This is the frame of a small tracked robot. Two gear motors, two idler wheels, the battery and the upper deck all fix to it. Datum: centre of its top face, x to the rear, z up; 3,000 a year.

- Left motor: seats facing outward at y = -38.5. Shaft at x = 54, z = -23, in an 8 mm bush 2 mm high. Two M3 threads at x = 37 and 63, z = -21.
- A 12 mm coupling turns about that shaft from y = -42 outward.
- Left idler: fixed M4 axle at x = -51.3, z = -23, adjustable 4 mm each way along x.
- The right side is the left turned half round about z.
- Deck posts: M3 at x = ±61.5, y = ±30.
- Battery mount: M3 at x = -24, 0 and 24, y = 0.
- Motor leads pass up through the top with plugs 7.2 x 4.8 mm.
- Load: 57 N at the middle, carried by four wheels 67.5 mm either side of centre.
- The floor is at z = -53; keep 12 mm clear.

Everything hangs from one flat top and two vertical planes, so a single bent sheet does the job. I use 2 mm aluminium 5052-H32, laser cut, which takes a 2 mm inside bend radius.

Four ears, 43 mm long and 35 mm deep, come down at the corners only. They end 18 mm above the floor and leave the middle open. Each motor ear has an 8.4 mm hole for the bush and two countersinks, so no screw head stands up beside the coupling. Each idler ear has a slot 12 mm long, which gives an M4 bolt its 4 mm each way.

The outer slots in the top are 5.5 mm wide and pass the 4.8 mm plugs. The inner slots, 40 mm long, leave 60 mm of metal on the weakest line. Two wheels of 14.2 N at a 53 mm lever give 1,505 N mm there, or 38 MPa, well within the alloy.

The part in build123d (millimetres):

```python
"""Chassis. z = 0 is the top face."""

from build123d import *

M3_CLEAR = 3.4
M4_CLEAR = 4.5
PITCH = 8.1
RUN_LINKS = 13
AXLE_Z = 30
SPROCKET_X = 54
IDLER_X = SPROCKET_X - RUN_LINKS * PITCH
SHEET, BEND_R = 2, 2
CHASSIS_L, CHASSIS_W, CHASSIS_Z = 140, 40.5, 53
FLAT_W = CHASSIS_W - SHEET - BEND_R
EAR_L, EAR_DEPTH, EAR_R = 43, 35, 5
POST_X = 61.5
POST_Y = 30
POSTS = [(sx * POST_X, sy * POST_Y) for sx in (-1, 1) for sy in (-1, 1)]
LEAD_SLOT_Y = 29  # the outer slots pass the motors' plugs
CHASSIS_SLOTS = [(43, LEAD_SLOT_Y, 28, 5.5), (44, 14.5, 40, 4)]  # middle, length and width, in each quarter
MOUNT_PITCH = 24  # three holes in line for the battery plate: its stop and its two screws
CHASSIS_HOLES = [(44, 0, 11), (12, -28, M3_CLEAR), (56, -21, M3_CLEAR)]  # each twice, half a turn apart
AXLE_SLOT, EAR_HOLE_X = 12, 35  # the slot lets the idler move 4 each way to tension the track
MOTOR_X = 50
MOTOR_Z = 32
MOTOR_SCREWS = 26
SUNK_D = 6.3
BUSH_D = 8


def across(y):
    """The sketch plane at y, with x to the right and z up; a positive extrusion runs to -y."""
    return Plane.XZ.offset(-y)


def along(x):
    """The sketch plane at x, with y to the right and z up; a positive extrusion runs to +x."""
    return Plane.YZ.offset(x)


def ear_openings():
    """Screw holes (x, z) and shaft hole (x, z, d) of the left rear ear, which takes the motor, and the slot and hole of the left front one."""
    screws = [(MOTOR_X + s * MOTOR_SCREWS / 2, MOTOR_Z) for s in (-1, 1)]
    return screws, [(SPROCKET_X, AXLE_Z, BUSH_D + 0.4), (-EAR_HOLE_X, MOTOR_Z, M3_CLEAR)], (IDLER_X, AXLE_Z, AXLE_SLOT, M4_CLEAR)


def chassis_top():
    """The flat between the bends, with its slots and holes."""
    with BuildSketch() as top:
        Rectangle(CHASSIS_L, 2 * FLAT_W)
        with Locations(*POSTS):
            Circle(M3_CLEAR / 2, mode=Mode.SUBTRACT)
        for x, y, length, width in CHASSIS_SLOTS:
            with GridLocations(2 * x, 2 * y, 2, 2):
                SlotOverall(length, width, mode=Mode.SUBTRACT)
        for x, y, d in CHASSIS_HOLES:
            with Locations((x, y), (-x, -y)):
                Circle(d / 2, mode=Mode.SUBTRACT)
        with GridLocations(MOUNT_PITCH, 0, 3, 1):
            Circle(M3_CLEAR / 2, mode=Mode.SUBTRACT)
    return top.sketch


screws, holes, (slot_x, slot_z, slot_l, slot_d) = ear_openings()
knee = SHEET + BEND_R
with BuildPart() as ears:  # the left pair
    for x in (-CHASSIS_L / 2, CHASSIS_L / 2 - EAR_L):
        with BuildSketch(along(x)):
            with Locations((-FLAT_W, -knee)):
                Circle(knee)
                Circle(BEND_R, mode=Mode.SUBTRACT)
                Rectangle(knee, knee, align=(Align.MAX, Align.MIN), mode=Mode.INTERSECT)
            with Locations((-CHASSIS_W, -knee)):
                Rectangle(SHEET, EAR_DEPTH - knee, align=(Align.MIN, Align.MAX))
        extrude(amount=EAR_L)
    fillet(ears.edges().filter_by(Axis.Y).group_by(Axis.Z)[0], EAR_R)
    with BuildSketch(across(-CHASSIS_W)):
        for x, z, d in holes:
            with Locations((x, z - CHASSIS_Z)):
                Circle(d / 2)
        with Locations((slot_x, slot_z - CHASSIS_Z)):
            SlotOverall(slot_l, slot_d)
    extrude(amount=-SHEET, mode=Mode.SUBTRACT)
    with Locations(*[Location((x, -CHASSIS_W, z - CHASSIS_Z), (90, 0, 0)) for x, z in screws]):
        CounterSinkHole(M3_CLEAR / 2, SUNK_D / 2, SHEET, 90)
with BuildPart() as chassis:
    extrude(chassis_top(), amount=-SHEET)
    with PolarLocations(0, 2):
        add(ears.part)

result = chassis.part
```
